- Needed: 600 a year, three in each vehicle, all alike.
- Two of them end the travel of a 9 kg battery drawer; the third is what its latch hooks behind.
- Datum: z 0 is the upper face of the 4 mm steel floor on which the stop stands, y 0 its stopping face.
- Drawer: underside at z 12. A stud of 7.1 diameter hangs from it, with its end at z 7.5, and meets the face. Raised by 3, the drawer must pass over.
- Coming from behind the stop, the stud must climb over it without being lifted by hand.
- Latch cam: a flat 4 thick whose tip reaches down to z 3 and pulls against the face.
- Load: a hard pull by hand, 300 N.

The height is boxed in: above the stud's end at 7.5, and below 10.5 so that the raised drawer passes. At 10 mm the stop catches 2.5 mm of the stud and clears it by 0.5 when raised. The cam overlaps the face by 7 mm.

The profile does all the work, so it is cut by laser from 4 mm S235 and stood on edge. The back rises from 3 mm to 10 over a length of 12, about 30 degrees, and the incoming stud rides up it. A flat 3 mm long joins the ramp to the upright face.

A tab 8 mm long drops into a slot in the floor and sets the position for welding; it ends 0.5 mm short of the underside. With 300 N at the stud, the 15 mm long root sees under 20 MPa.

CAD program (CadQuery, mm):

```python
"""Drawer stop. Its face lies on y = 0; the drawer's stud rides up its back, and the latch's cam catches behind its face."""

import cadquery as cq

EDGE = 0.5
PLATE_T = 4
CATCH_L, CATCH_H, CATCH_FLAT, CATCH_TAB = 15, 10, 3, (-11, -3)

stop = (
    cq.Workplane("YZ")
    .polyline(
        [
            (-CATCH_L, 0),
            (CATCH_TAB[0], 0),
            (CATCH_TAB[0], EDGE - PLATE_T),
            (CATCH_TAB[1], EDGE - PLATE_T),
            (CATCH_TAB[1], 0),
            (0, 0),
            (0, CATCH_H),
            (-CATCH_FLAT, CATCH_H),
            (-CATCH_L, CATCH_FLAT),
        ]
    )
    .close()
    .extrude(PLATE_T / 2, both=True)
)

result = stop
```
